Two forks of an anchor swivel turn against each other on this piece, which holds them together under 6.13 kN in salt water. Measured from the floor of a 14.5 mm counterbore, 8 mm deep, in the first fork, it passes a 10.6 mm bore, chamfered 0.3 mm at that floor, through a 5 mm wall and a 0.3 mm seam, then enters the second fork: a 10.5 mm seat from 5.3 to 11.8 mm and an M10 thread from there to 21.8 mm, where the hole opens into a slot 10 mm wide. An anchor shank moves just beyond the counterbore's mouth, so nothing may stand out there under load, though a tool can reach in during assembly. The piece turns with the second fork, friction in the first drags at it either way, and the joint is never opened; 20,000 a year.

It is a headed bolt, so I cold head it from 316 wire of class A4-80 and roll the M10 thread.

- **Head:** 14.2 x 8 mm fills the counterbore without standing out under load. It takes about 15 mm of the 10.44 mm wire, or 1.4 diameters, which is an easy upset. A 2 mm slot holds it during assembly.
- **Shank:** 10.44 mm over 9 mm. It runs in the bore and reaches 3.7 mm into the second fork's seat, so bending stays off the thread. A 0.4 mm fillet eases the corner under the head.
- **Thread:** 11 mm long, behind a 9 mm neck for its run-out. About 9 mm engages, and 6130 / 58 mm² = 106 MPa.
- **Locking:** dry friction of 0.3 at a 6.26 mm radius gives 11.5 N m, enough to unscrew it. The tip ends level with the slot root and has a 1 mm bevel for a weld all round. The thread carries the pull, and the weld only stops rotation.

CAD program (CadQuery, mm):

```python
"""Swivel bolt. The head's underside, which bears on the counterbore's floor, is z = 0, and the shank points to -z."""

import cadquery as cq

END_PLAY = 0.3  # the seam: in a side pull the rims of the forks meet before the bolt binds in its bore
ROOT_X = -13
COUNTERBORE_D = 14.5
STEP = 5  # the wall that carries the bolt's head
CHAIN_ROOT_X = 16.5
SEAT_D = 10.5
BOLT_D = 10
BOLT_HEAD_D, BOLT_HEAD_H = COUNTERBORE_D - 0.3, -ROOT_X - STEP
BOLT_L, BOLT_THREAD_L = STEP + END_PLAY + CHAIN_ROOT_X, 11
SHANK_D, SHANK_L = SEAT_D - 0.06, 9  # runs in the anchor fork, and sits in the chain fork to keep bending off the thread
NECK_D, NECK_CONE_L = 9, 1  # where the rolled thread runs out
SLOT_W = 2
SLOT_DEPTH = 1.5
FILLET_R, EDGE_BREAK, WELD_BEVEL = 0.4, 0.2, 1

bolt = (
    cq.Workplane("XZ")
    .moveTo(0, -BOLT_L)
    # thread
    .lineTo(BOLT_D / 2 - WELD_BEVEL, -BOLT_L)
    .lineTo(BOLT_D / 2, -BOLT_L + WELD_BEVEL)
    .lineTo(BOLT_D / 2, -BOLT_L + BOLT_THREAD_L)
    # neck
    .lineTo(NECK_D / 2, -BOLT_L + BOLT_THREAD_L)
    .lineTo(NECK_D / 2, -SHANK_L - NECK_CONE_L)
    # shank
    .lineTo(SHANK_D / 2, -SHANK_L)
    .lineTo(SHANK_D / 2, -FILLET_R)
    .tangentArcPoint((FILLET_R, FILLET_R))
    # head
    .lineTo(BOLT_HEAD_D / 2 - EDGE_BREAK, 0)
    .lineTo(BOLT_HEAD_D / 2, EDGE_BREAK)
    .lineTo(BOLT_HEAD_D / 2, BOLT_HEAD_H - EDGE_BREAK)
    .lineTo(BOLT_HEAD_D / 2 - EDGE_BREAK, BOLT_HEAD_H)
    .lineTo(0, BOLT_HEAD_H)
    .close()
    .revolve(360, (0, 0, 0), (0, 1, 0))
)

slot = cq.Workplane("XY", origin=(0, 0, BOLT_HEAD_H - SLOT_DEPTH)).box(
    2 * BOLT_HEAD_D, SLOT_W, SLOT_DEPTH, centered=(True, True, False)
)

result = bolt.cut(slot)
```
